A small camera hangs between two side plates in the nose of a quadcopter, and this is one of them. In side view, measure from the camera's tilt axis, an M2 screw. A second M2 screw, 6.6 mm above it when the camera is level, swings back by 40°, and both ends of that swing need a stop. Two cross bars take M2 screws, one 7.3 mm ahead and 7 mm below, the other 5.2 mm behind and 15.4 mm above. A rubber damper is located by a 9 mm plug, 8.4 mm behind and 0.4 mm below. The frame's plates, 2.5 mm thick and 20 mm apart, have their facing surfaces 12.25 mm below and 7.75 mm above the axis; they can be slotted 10.5 mm behind it (lower) and 26.7 mm behind (upper). At this part the upper plate's front edge lies 15 mm behind the axis, and a soft TPU mount is screwed down on top of that plate, over the slot. The part should keep side knocks off the camera, whose hood reaches up to 13.9 mm ahead of the axis. 4,000 a year.

All the interfaces lie in one plane, so the cheek is a flat piece, routed from 2 mm phenolic laminate.

It needs no screws to the frame. A 6 mm tab stands in a slot of each plate, and the shoulders beside the tabs are 20.04 mm apart. That is 0.04 mm more than the plates' gap, so the plates clamp the cheek when they are drawn together. Routing to ±0.1 mm can use up that 0.04 mm, so the upper tab also stands 0.3 mm proud of its plate, where the TPU mount presses it down. Round reliefs of 1.6 mm at the tabs' roots let a round cutter leave square seats, and the tabs' tips have small lead-in radii.

A curved slot, 2.2 mm wide, guides the upper camera screw through 40°, and its ends are the stops. The remaining holes take the pivot, the bars and the damper's plug.

The outline sweeps round the camera and shields its sides. Its front edge stands 12.4 mm ahead of the axis, so the hood can lead it by 1.5 mm. A flat blow from the front meets the hood first.

The model, in build123d:

```python
"""Camera cheek. Drawn flat, in side view: x runs backward and y up. The camera's tilt axis is at PIVOT, not at the origin."""

import math
from build123d import *

BUTTON_HEAD = 1.65
PLATE_T, STRUT_T, STANDOFF_L = 2.5, 7.5, 20
JOINT_PLATE_T = 1.5
SPACER_L = 2
Z_STRUT = BUTTON_HEAD + SPACER_L + JOINT_PLATE_T
Z_DECK = Z_STRUT + STRUT_T
Z_BAY = Z_DECK + PLATE_T
Z_LID = Z_BAY + STANDOFF_L
Z_TOP = Z_LID + PLATE_T
M2_HOLE = 2.2
SIDES = (1, -1)
CHEEK_T = 2
TAB_Y = -131.7
TOP_TAB_Y = -115.5
TAB_L = 6
TAB_LEAD = 0.4
CHEEK_NIP, TAB_PROUD = 0.04, 0.3  # the plates clamp the cheek between them, and the TPU mount presses on its upper tab
Z_SHOULDER = Z_LID + CHEEK_NIP
CHEEK_EDGE = [(TAB_Y - TAB_L / 2, Z_DECK, TAB_LEAD), (TAB_Y + TAB_L / 2, Z_DECK, TAB_LEAD), (TAB_Y + TAB_L / 2, Z_BAY), (-125.7, Z_BAY), (-125.7, 24, 4), (TOP_TAB_Y + TAB_L / 2, 33, 2),
              (TOP_TAB_Y + TAB_L / 2, Z_TOP + TAB_PROUD, TAB_LEAD), (TOP_TAB_Y - TAB_L / 2, Z_TOP + TAB_PROUD, TAB_LEAD), (TOP_TAB_Y - TAB_L / 2, Z_SHOULDER), (-128, Z_SHOULDER, 1),
              (-130.5, 38, 3), (-135.3, 47, 3.2), (-149.5, 40.8, 16), (-155.3, 27, 14), (-153, 17.4, 4), (-143.5, 17.4, 10), (-138.5, Z_BAY, 2), (TAB_Y - TAB_L / 2, Z_BAY)]
RELIEF_D = 1.6  # lets the cutter into square corners
BARS = [(-149.5, 20.4), (-137, 42.8)]
PIVOT = (-142.2, 27.4)
CAMERA_HOLES = 6.6
TILT_MOST = 40
PLUG_AT = (-133.8, 27)
PLUG_D = 9


def rounded(points, radius=0):
    """A flat face through corners (x, y), each rounded by its own radius or by the common one."""
    corners = []
    for before, at, after in zip([points[-1], *points], points, [*points[1:], points[0]]):
        p, r = Vector(*at[:2]), at[2] if len(at) > 2 else radius
        a, b = (Vector(*before[:2]) - p).normalized(), (Vector(*after[:2]) - p).normalized()
        half = math.radians(a.get_angle(b)) / 2
        reach = r / math.tan(half)
        corners.append((p + a * reach, p + (a + b).normalized() * (r / math.sin(half) - r), p + b * reach) if r else (p,))
    edges = []
    for this, following in zip(corners, [*corners[1:], corners[0]]):
        edges += [Edge.make_three_point_arc(*this)] if len(this) == 3 else []
        edges.append(Edge.make_line(this[-1], following[0]))
    face = Face(Wire(edges))
    return face if face.normal_at().Z > 0 else -face


def tilt_slot(width):
    """The curved way of the camera's upper screw; its ends are the stops of the tilt."""
    with BuildSketch() as slot:
        with BuildLine(mode=Mode.PRIVATE) as way:
            CenterArc(PIVOT, CAMERA_HOLES, 90 - TILT_MOST, TILT_MOST)
        SlotArc(way.edge(), width)
    return slot.sketch


with BuildPart() as cheek:
    with BuildSketch():
        add(rounded(CHEEK_EDGE))
        with Locations(*[(TAB_Y + end * (TAB_L + RELIEF_D) / 2, Z_BAY) for end in SIDES], (TOP_TAB_Y - (TAB_L + RELIEF_D) / 2, Z_SHOULDER)):
            Circle(RELIEF_D / 2, mode=Mode.SUBTRACT)  # reliefs at the roots of the tabs
        with Locations(PLUG_AT):
            Circle(PLUG_D / 2, mode=Mode.SUBTRACT)
        add(tilt_slot(M2_HOLE), mode=Mode.SUBTRACT)
    extrude(amount=CHEEK_T)
    with Locations(PIVOT, *BARS):
        Hole(M2_HOLE / 2)

result = cheek.part
```
